- Carries the three wheels inside one rubber track of a 180 kg mower.
- Datum: ground under the rear axle, on the track's centreline.
- Axles: M12 bolts at height 88, at 0, 355 and 695 forward. The front one must move 15 forward and 22 back. Wheels are 120 across; their spacers end 46 either side of centre, at the front wheel 40, with a 6 mm leg of the tensioner's yoke outside each.
- Two chassis feet, 50 wide, centred 85 and 575 forward, undersides at height 160. They reach from the inboard side to 25 short of centre.
- The track's guide horns pass at height 160 over the rear axle and 138 over the front one, higher between. Its lower run's inner face is at 28.
- A tensioning screw's head and nut lie 112 to 149 behind the front axle, at axle height; a spanner must reach them.
- Two plates are welded in across the beam: a 12 mm bulkhead, tapped for that screw, 100 to 112 behind the front axle, and a 6 mm plate centred 99 ahead of the rear one. In line with each, a gusset joins the foot to the beam's inboard side.
- Worst load: the whole machine on this track, 1,770 N.
- Mud and stones. 600 a year.

Wheels held from both sides and a flat seat for the feet point to a channel, open downward. I laser-cut it from 4 mm S235 and fold it twice. It is 100 wide outside, so the cheeks are 92 apart and meet the spacers. I fold them half a degree open, so that the wheels go in, and the axle bolts draw them onto the spacers; the model shows them square.

The web's top is at 160, under the feet. It starts 12 ahead of the rear axle and stops 60 behind the front one, because beyond that the horns would strike it. The cheeks run on past both axles, 771 long in all, and end at height 60, 32 above the track's lower run.

Two axles get 13 mm holes; the front one gets a slot with 37 mm of travel. A 64 × 60 window in both cheeks opens the screw and nut to a spanner. With half the load on the front wheel, 120 ahead of the foot, the moment is 106 N m, about 15 MPa at the window; the shear across the opening adds about as much.

The model, in build123d:

```python
"""Track beam: x across from the track's centreline, y forward, z up from the ground. The rear axle is at y = -320."""

from math import acos, atan2, degrees, dist, pi, radians
from build123d import *

CLEAR = {3: 3.4, 4: 4.5, 5: 5.5, 6: 6.6, 8: 9, 10: 11, 12: 13, 14: 15.5}  # clearance holes
RAIL_H = 50
RAIL_TOP = 378
RAIL_Z = RAIL_TOP - RAIL_H / 2
TRACK_PITCH = 60
TRACK_LINKS = 34
TRACK_T, LUG_H = 16, 12
CORD = 6  # steel cords, from the inner face
TEETH = 10
SPROCKET_Y = -95
SPROCKET_R = TEETH * TRACK_PITCH / (2 * pi) - CORD
WHEEL_D = 120
AXLE_Z = LUG_H + TRACK_T + WHEEL_D / 2
REAR_WHEEL_Y, ROLLER_Y = -320, 35
BEAM_W, BEAM_T, BEAM_TOP, BEAM_LOW, BEAM_NOSE = 100, 4, 160, 60, 38
TAKE_UP, SLACKEN = 15, 22  # the idler's travel: forward for wear, back until the horns lift over the sprocket
BULKHEAD_BACK = 112
WINDOW_L, WINDOW_H, WINDOW_LOW, WINDOW_R = 64, 60, 70, 6  # in the cheeks: a spanner swings 45 degrees on the tension screw and its nut
FRONT_PIVOT_Y = 390
Z = Vector(0, 0, 1)


def loop_normals(wheels):
    """Directions, in degrees, of the outward normals of a belt's runs round (u, v, radius) wheels, anticlockwise."""
    return [degrees(atan2(b[1] - a[1], b[0] - a[0]) - acos((a[2] - b[2]) / dist(a[:2], b[:2]))) for a, b in zip(wheels, wheels[1:] + wheels[:1])]


def loop_parts(wheels, out):
    """Each wheel with the normal at which the belt leaves it, the run's length, and the wrap on the next wheel."""
    normals, parts = loop_normals(wheels), []
    for k, a in enumerate(wheels):
        b, n = wheels[(k + 1) % len(wheels)], normals[k]
        run = (dist(a[:2], b[:2]) ** 2 - (a[2] - b[2]) ** 2) ** 0.5
        wrap = (normals[(k + 1) % len(wheels)] - n) % 360
        parts.append((a, b, n, run, wrap, radians(wrap) * (b[2] + out)))
    return parts


def track_wheels(idler_y):
    return [(REAR_WHEEL_Y, AXLE_Z, WHEEL_D / 2), (idler_y, AXLE_Z, WHEEL_D / 2), (SPROCKET_Y, RAIL_Z, SPROCKET_R)]


def idler_place():
    """Where the idler stands when the track is taut."""
    y = FRONT_PIVOT_Y
    for _ in range(20):
        y += (TRACK_LINKS * TRACK_PITCH - sum(p[3] + p[5] for p in loop_parts(track_wheels(y), CORD))) / 2
    return y


IDLER_Y = idler_place()


def rounded(corners):
    """A polygon through (u, v) or (u, v, corner radius)."""
    with BuildSketch() as sketch:
        points = [c[:2] for c in corners]
        clockwise = sum(a[0] * b[1] - a[1] * b[0] for a, b in zip(points, points[1:] + points[:1])) < 0
        Polygon(*(points[::-1] if clockwise else points), align=None)
        for u, v, r in (c for c in corners if len(c) == 3):
            fillet(sketch.vertices().sort_by_distance((u, v, 0))[0], r)
    return sketch.sketch


def folded(points, t, r):
    """Section of a sheet t thick that lies to the left of the line through points, with bends of inside radius r."""
    ways = [(Vector(b) - Vector(a)).normalized() for a, b in zip(points, points[1:])]
    near, far = [], []
    for k, point in enumerate(points):
        a, b = ways[max(k - 1, 0)], ways[min(k, len(ways) - 1)]
        other = Vector(point) + Z.cross(a + b) * (t / (1 + a.dot(b)))
        radii = [(), ()] if a is b else [(r + t,), (r,)] if a.cross(b).Z > 0 else [(r,), (r + t,)]
        near.append((*point, *radii[0]))
        far.append((other.X, other.Y, *radii[1]))
    return rounded(near + far[::-1])


rear, front, knee = REAR_WHEEL_Y - BEAM_NOSE, IDLER_Y + BEAM_NOSE, BEAM_TOP - 4 * BEAM_T
web = REAR_WHEEL_Y + 12, IDLER_Y - 60  # the web stops short of the track's horns
with BuildPart() as beam:
    section = folded([(BEAM_W / 2, BEAM_LOW), (BEAM_W / 2, BEAM_TOP), (-BEAM_W / 2, BEAM_TOP), (-BEAM_W / 2, BEAM_LOW)], BEAM_T, BEAM_T)
    extrude(Plane.XZ * section, front + 10, both=True)
    side = rounded([(rear, BEAM_LOW, 20), (front, BEAM_LOW, 20), (front, AXLE_Z + 24, 20), (web[1], knee), (web[1], BEAM_TOP + 1), (web[0], BEAM_TOP + 1), (web[0], knee), (rear, AXLE_Z + 12, 20)])
    extrude(Plane.YZ * side, BEAM_W, both=True, mode=Mode.INTERSECT)
    with BuildSketch(Plane.YZ):
        with Locations((REAR_WHEEL_Y, AXLE_Z), (ROLLER_Y, AXLE_Z)):
            Circle(CLEAR[12] / 2)
        with Locations((IDLER_Y + (TAKE_UP - SLACKEN) / 2, AXLE_Z)):
            SlotCenterToCenter(TAKE_UP + SLACKEN, CLEAR[12])
        with Locations((IDLER_Y - BULKHEAD_BACK - WINDOW_L / 2, WINDOW_LOW + WINDOW_H / 2)):
            RectangleRounded(WINDOW_L, WINDOW_H, WINDOW_R)
    extrude(amount=BEAM_W, both=True, mode=Mode.SUBTRACT)

result = beam.part
```
